- Gives wet fingers a hold on one face of a steel pocket knife.
- Datum: handle centre, x to the tail; heights from the flat steel plate under the part.
- A domed cover lies over it: inside 3.03 mm high along the centre line, curved across at 22 mm radius, 0.46 mm thick.
- The cover has three curved slots, 2.9 mm wide and 14.5 mm long, at 5.4 mm pitch. They bow toward the head at about 11 mm radius; the first begins at x = -38.15.
- Inside, the cover is 17 mm wide or more from x = -36 to x = 4, and rounds off to x = -44.6 at the head.
- A rivet head, 3.6 mm across and 0.75 mm high, stands on the plate at (-37, -1.6).
- It must not push in or pull out.
- Sweat, juice, salt water. 300,000 a year.

Three soft ribs come out through the slots, and a pad behind them is trapped between cover and plate. The pad fills the hollow right up to the dome, so a thumb cannot push the ribs in, and it is wider than the slots, so they cannot be pulled out. No glue or clip is needed.

The ribs are 2.8 mm wide and 14.4 mm long, 0.05 mm clear of the slots all round, and they follow the same curve. They stand 0.3 mm above the cover: enough to feel, and low enough to slide into a pocket. Their top edges are rounded to 0.25 mm.

The pad is 19.5 × 16 mm with 7 mm corners at the head, where the cover rounds off. A round pocket, 4.2 mm across and 0.95 mm deep, clears the rivet head.

The material is TPE, for its grip when wet. It is injection moulded in a tool that opens in the direction in which the ribs stand up, with the pocket formed from the plate's side.

The part in FreeCAD (millimetres):

```python
"""Grip. The liner is the plate and the shell the cover; z = 0 is the plate's far face, so the brief's heights start at z = 0.61."""

import math

import FreeCAD as App
import Part
from FreeCAD import Vector

LINER_T = 0.61
SHELL_T = 0.46
SHELL_H = 4.1
HEAD = (-37, -1.6)
PIN_HEAD_D = 3.6
PIN_HEAD_H = 0.75
DOME_R = 22
DOME_X = 36
RIB_X = -38.1
RIB_PITCH = 5.4
RIB_W = 2.8
RIB_L = 14.4
RIB_R = 11
RIB_PROUD = 0.3
PAD = [(-40, 8, 7), (-40, -8, 7), (-20.5, -8, 1), (-20.5, 8, 1)]


def upright(shape):
    """The upright edges of a prism."""
    return [e for e in shape.Edges if e.BoundBox.ZLength > 1]


def crown(out):
    """The dome, so far outside the shell's inner face; the liner's inner face is at z = 0."""
    r = DOME_R + out
    s = r * math.sqrt(0.5)
    start = Vector(-DOME_X - r, 0, 0)
    top = Vector(-DOME_X, r, 0)
    arc = Part.Arc(start, Vector(-DOME_X - s, s, 0), top).toShape()
    lines = Part.makePolygon([top, Vector(0, r, 0), Vector(0, 0, 0), start])
    dome = Part.Face(Part.Wire([arc] + lines.Edges)).revolve(Vector(0, 0, 0), Vector(1, 0, 0), 360)
    return dome.translated(Vector(0, 0, SHELL_H - SHELL_T - DOME_R))


def ribs():
    """The three curved ribs."""
    y = RIB_L / 2
    x = -math.sqrt(RIB_R**2 - y**2)
    a = Vector(x, -y, 0)
    b = Vector(x, y, 0)
    c = Vector(x + RIB_W, y, 0)
    d = Vector(x + RIB_W, -y, 0)
    outline = Part.Wire([
        Part.Arc(a, Vector(-RIB_R, 0, 0), b).toShape(),
        Part.LineSegment(b, c).toShape(),
        Part.Arc(c, Vector(RIB_W - RIB_R, 0, 0), d).toShape(),
        Part.LineSegment(d, a).toShape(),
    ])
    rib = Part.Face(outline).extrude(Vector(0, 0, SHELL_H))
    rib = rib.makeFillet(0.4, upright(rib))
    rib = rib.translated(Vector(RIB_X + RIB_R, 0, LINER_T))
    return rib.multiFuse([rib.translated(Vector(i * RIB_PITCH, 0, 0)) for i in (1, 2)])


def pocket():
    """Room in the grip's pad for the head of the head pin."""
    h = PIN_HEAD_H + 0.2
    return Part.makeCylinder(PIN_HEAD_D / 2 + 0.3, 2 * h, Vector(*HEAD, LINER_T - h))


grip = ribs().common(crown(SHELL_T + RIB_PROUD))
grip = grip.makeFillet(0.25, [e for e in grip.Edges if e.BoundBox.ZMin > 1])

# the pad that the shell traps on the liner
corners = [Vector(x, y, LINER_T) for x, y, r in PAD]
pad = Part.Face(Part.makePolygon(corners + corners[:1])).extrude(Vector(0, 0, SHELL_H))
middle = (PAD[0][0] + PAD[2][0]) / 2
pad = pad.makeFillet(PAD[0][2], [e for e in upright(pad) if e.BoundBox.XMax < middle])
pad = pad.makeFillet(PAD[2][2], [e for e in upright(pad) if e.BoundBox.XMin > PAD[2][0] - 0.01])
pad = pad.common(crown(0))

result = grip.fuse(pad).cut(pocket()).removeSplitter()
Part.show(result)
```
